Two laser distance sensors on a lifting carriage measure the gap to a wall, one above the print heads and one below. Each needs a holder, and one design must serve both: 600 a year.

Datum: the carriage plate's back face, the one away from the lift rail, at half height and 80 mm farther from the wall than the rail's middle; y out from the plate, z up, x toward the wall.

- Upper sensor: M12 body along x at y 106, z 155, threaded from x −38 to +12, with two thin nuts.
- The plate has M4 threads at x −16, z 59 and 73. It ends at z 80.
- A housing stands at x −37 and an ink rack with its screws at x +6, both higher than the plate.
- The lower sensor looks the same way. Its place and its threads are the same pattern, turned half a turn about y.
- Sensor and nuts weigh about 40 g. The carriage speeds up at 5 m/s² along z.
- The sensor must keep its aim.

The sensor sits far out and up from its screws, with only 43 mm between housing and rack. A flat arm standing on edge passes through that gap. It is 3 mm 5052-H32, laser-cut with one bend, and powder coated.

The foot is 28 high and ends level with the plate's edge. Its two 4.5 mm holes stand one above the other, so the bracket can't turn. From there an L-shaped arm, 26 wide throughout, goes up and then out to a 12.5 mm hole at y 106, z 155. The inner corner has a 12 mm radius.

The carriage's starts and stops act along z, in the plane of the sheet, where the arm is 26 deep and not 3. The load is small: 0.04 × (9.8 + 5) = 0.6 N.

The arm is centred on x = 0, so the same piece, turned over, puts the lower sensor in its mirrored place.

The model, in CadQuery:

```python
"""Sensor bracket. Holds the upper wall sensor; turned over, the same piece holds the lower one"""

import cadquery as cq

CLEAR = {3: 3.4, 4: 4.5, 5: 5.5, 6: 6.6, 8: 9}  # ISO 273 medium
SWATH, HEADS_Y, HEAD_Z = 33, 89.5, 33
HEADS = [(HEADS_Y + s * SWATH / 2, s * HEAD_Z) for s in (1, -1)]  # white leads colour by one swath
SHIELD_H = 160
SENSOR_D = 12
SENSOR_Y = HEADS[0][0]
SENSOR_Z = SHIELD_H / 2 + 75
SENSOR_ARM_T, SENSOR_ARM_W, SENSOR_FOOT, SENSOR_HOLES = 3, 26, (52, 80), [(-16, 59), (-16, 73)]

t, wide, (low, high) = SENSOR_ARM_T, SENSOR_ARM_W, SENSOR_FOOT
end, under, top = SENSOR_Y + wide / 2, SENSOR_Z - wide / 2, SENSOR_Z + wide / 2

foot = (
    cq.Workplane("XY", origin=(0, 0, low))
    .moveTo(SENSOR_HOLES[0][0] - 8, 0)
    .lineTo(-1.5 * t, 0)
    .tangentArcPoint((t / 2, 2 * t), relative=False)
    .lineTo(t / 2, 3 * t)
    .lineTo(-t / 2, 3 * t)
    .lineTo(-t / 2, 2 * t)
    .tangentArcPoint((-1.5 * t, t), relative=False)
    .lineTo(SENSOR_HOLES[0][0] - 8, t)
    .close()
    .extrude(high - low)
)

arm = (
    cq.Workplane("YZ")
    .polyline([(3 * t, low), (wide + 3 * t, low), (wide + 3 * t, under), (end, under), (end, top), (3 * t, top)])
    .close()
    .extrude(t / 2, both=True)
)
arm = arm.edges("|X").edges(">Y or >Z").fillet(t)
arm = arm.edges("|X and <Z").edges(">Y").fillet(t)
arm = arm.edges(cq.selectors.NearestToPointSelector((0, wide + 3 * t, under))).fillet(4 * t)

screw_holes = cq.Workplane("XZ").pushPoints(SENSOR_HOLES).circle(CLEAR[4] / 2).extrude(-t)
sensor_hole = cq.Workplane("YZ", origin=(-t / 2, SENSOR_Y, SENSOR_Z)).circle((SENSOR_D + 0.5) / 2).extrude(t)

result = foot.union(arm).cut(screw_holes).cut(sensor_hole)
```
